In a toy bird, the gear that moves the tail turns at a third of the speed of the gear that moves the beak, and this part makes that step. It sits on a fixed 1.5 mm steel axle between bosses 7 mm apart and turns at 75 rpm. Counted from the left boss, the driving gear (24 teeth, shift +0.2) runs from 0.2 to 3.2 mm at a centre distance of 12.05 mm, and the driven gear (30 teeth, shift −0.3) from 3.8 to 6.6 mm at 10.05 mm; both are PA6 of module 0.5. The part passes about 8 mN m, and up to 28 mN m if the motor stalls. Make 100,000 a year for greased indoor use.

The ratio has to come from this one part. With 24 teeth it turns at the driver's speed, and a 10-tooth pinion against 30 gives the 3 : 1. Both counts fit the centre distances at module 0.5.

Acetal suits it twice over: it differs from the PA6 mates, and it is strong enough for the small pinion. A stall puts 28 / 2.5 = 11 N on a tooth, about 28 MPa over the 2.8 mm mesh (11 / (2.8 × 0.5 × 0.28)), against some 65 MPa for acetal.

Profile shifts are −0.2 on the wheel and +0.3 on the pinion. They cancel those of the mates, and the pinion gains thicker roots where ten teeth would be undercut.

The wheel is 3 mm wide. The pinion is 3.6 mm long, more than its mate, so the wheel's face keeps 0.6 mm clear of the driven gear. Wheel and pinion are one moulding with a 1.7 mm bore and 0.4 mm of end play.

The part in build123d (millimetres):

```python
"""Step gear. It turns about z, which runs from the left boss, whose face is at z = -5.2, to the right one at z = 1.8."""

import math
from build123d import *

DRAFT = 1
PLAY = 0.2  # running clearance of moulded parts
MODULE, BACKLASH, SPREAD = 0.5, 0.05, 0.05  # SPREAD opens each centre distance
TEETH = {"worm wheel": 24, "pinion": 8, "idler": 16, "beak": 24, "step": 24, "step pinion": 10, "tail": 30}  # from the motor 72 : 1 at the beak gear, 216 : 1 at the tail gear
SHIFT = {"worm wheel": 0, "pinion": 0.3, "idler": -0.2, "beak": 0.2, "step": -0.2, "step pinion": 0.3, "tail": -0.3}
MOTOR_AT = (21, 47)
WORM_PITCH_D = 5
WHEEL_AHEAD = 7
AXLE_D = 1.5
SPUR_Z = (-5, -2)
MIDDLE_Z = (-1.4, 1.4)
ROD_X = 26


def polar(r, degrees, at=(0, 0)):
    return at[0] + r * math.cos(math.radians(degrees)), at[1] + r * math.sin(math.radians(degrees))


def post(at, d, z0, z1, draft=DRAFT):
    """A round boss, pin or hole, d across at z0, that widens toward z1 by the draft."""
    plane, r = Plane((*at, z0), z_dir=(0, 0, z1 - z0)), d / 2 + abs(z1 - z0) * math.tan(math.radians(draft))
    return Solid.make_cone(d / 2, r, abs(z1 - z0), plane) if draft else Solid.make_cylinder(d / 2, abs(z1 - z0), plane)


def gear_outline(name, phase):
    """Involute teeth at 20 degrees, with a tooth at the angle phase."""
    teeth, shift, angle = TEETH[name], SHIFT[name], math.radians(20)
    pitch = MODULE * teeth / 2
    base, root, tip = pitch * math.cos(angle), pitch + MODULE * (shift - 1.2), pitch + MODULE * (1 + shift - (0.15 if teeth < 12 else 0))
    roll = lambda r: math.tan(a := math.acos(min(base / r, 1))) - a
    half = lambda r: math.degrees((MODULE * (math.pi / 2 + 2 * shift * math.tan(angle)) - BACKLASH) / (2 * pitch) + roll(pitch) - roll(r))
    start, edges = max(base, root + 0.1), []
    for k in range(teeth):
        at = lambda r, way, step=0: polar(r, phase + 360 * (k + step) / teeth + way * half(r))
        for way in (-1, 1):
            edges += [Edge.make_line(at(root, way), at(start, way)), Edge.make_three_point_arc(at(start, way), at((start + tip) / 2, way), at(tip, way))]
        edges += [Edge.make_line(at(tip, -1), at(tip, 1)), Edge.make_line(at(root, 1), at(root, -1, 1))]
    return Face(Wire(edges))


def gear(name, z0, z1):
    return Solid.extrude(Pos(0, 0, z0) * gear_outline(name, PHASE[name]), (0, 0, z1 - z0))


def centres(a, b):
    return MODULE * (TEETH[a] + TEETH[b]) / 2 + SPREAD


def meshed(a, b, way):
    """The phase of gear b, which lies in the direction way from gear a."""
    return way + 180 + 180 / TEETH[b] - (PHASE[a] - way) * TEETH[a] / TEETH[b]


WAYS = {"idler": 90, "step": 212, "tail": 188}  # where each axle lies from the one before
AXLES = {"worm wheel": (MOTOR_AT[0] + WHEEL_AHEAD, MOTOR_AT[1] + (WORM_PITCH_D + MODULE * TEETH["worm wheel"]) / 2 + 2 * SPREAD)}
AXLES["idler"] = polar(centres("pinion", "idler"), WAYS["idler"], AXLES["worm wheel"])
WAYS["beak"] = math.degrees(math.acos((ROD_X - AXLES["idler"][0]) / centres("idler", "beak")))  # puts the beak gear's axle at x = ROD_X
AXLES["beak"] = polar(centres("idler", "beak"), WAYS["beak"], AXLES["idler"])
AXLES["step"] = polar(centres("beak", "step"), WAYS["step"], AXLES["beak"])
AXLES["tail"] = polar(centres("step pinion", "tail"), WAYS["tail"], AXLES["step"])
PHASE = {"worm wheel": -90 + 180 / TEETH["worm wheel"], "pinion": WAYS["idler"], "step pinion": WAYS["tail"]}
for driver, driven in (("pinion", "idler"), ("idler", "beak"), ("beak", "step"), ("step pinion", "tail")):
    PHASE[driven] = meshed(driver, driven, WAYS[driven])


def axle_bore():
    return post((0, 0), AXLE_D + PLAY, -10, 10, 0)


with BuildPart() as wheel:
    add(gear("step", *SPUR_Z))
    add(gear("step pinion", SPUR_Z[1], MIDDLE_Z[1] + 0.2))
    add(axle_bore(), mode=Mode.SUBTRACT)

result = wheel.part
```
